- Function: one of two identical toothed halves of a stepper motor's rotor, one on each side of a magnet ring and set half a tooth apart.
- The motor makes 200 steps a turn, with four steps to each tooth.
- Stator: bore 35 mm, teeth 0.85 mm wide. The radial gap is to be 0.075 mm.
- Shaft: knurled seat 9.05 mm across; this part must pass half of 1.1 N m on to it.
- Magnet: ring 31 mm outside, against one end face.
- Length available: 13.5 mm.
- The flux in the teeth changes at up to 833 Hz.
- After assembly the spaces between the teeth are filled with resin, and the rotor can be ground between the shaft's centres.
- Quantity: 400,000 a year, two per motor.

Four steps a tooth and 200 steps a turn give 50 teeth, 7.2° apart. At 833 Hz solid steel would lose too much to eddy currents, so the core is 27 stamped and interlocked sheets of 0.5 mm, 13.5 mm long.

The teeth are 0.85 mm wide, to match the stator's, and 0.9 mm deep. The grooves narrow from 1.34 mm at the outside to 0.9 mm at the floor, which leaves each tooth wider at its root.

Finished diameter is 35 − 2 × 0.075 = 34.85 mm. Stamping and pressing wouldn't hold such a gap, so the sheets are punched 0.2 mm larger and ground on the finished rotor.

The 9 mm bore is 0.05 mm smaller than the knurled seat and bites on it. It has no keyway, so the half-tooth offset between the two cores is set by the pressing tool, and one stamping serves both.

The model, in build123d:

```python
"""Rotor core."""

from math import radians
from build123d import *

BORE = 35
TOOTH_W = 0.85
GROOVE_H = 0.9
GROOVE_FLOOR = 0.9
TEETH, AIR_GAP, CORE_L = 50, 0.075, 13.5
SEAT_D = 9
ROTOR_D = BORE - 2 * AIR_GAP
SUB = Mode.SUBTRACT


def groove(radius, pitch, inward):
    """The gap between two teeth on a circle, drawn at the origin with the circle's outside toward +x."""
    top, way = (radians(pitch) * radius - TOOTH_W) / 2, -1 if inward else 1
    half = [(-way * GROOVE_H, top), (0, top), (way * GROOVE_H, GROOVE_FLOOR / 2)]
    with BuildSketch() as sketch:
        with BuildLine():
            Polyline(*half, *[(x, -y) for x, y in half[::-1]], close=True)
        make_face()
    return sketch.sketch


diameter = ROTOR_D

with BuildPart() as core:
    with BuildSketch():
        Circle(diameter / 2)
        with PolarLocations(ROTOR_D / 2, TEETH):
            add(groove(ROTOR_D / 2, 360 / TEETH, inward=True), mode=SUB)
        Circle(SEAT_D / 2, mode=SUB)
    extrude(amount=CORE_L)

result = core.part
```
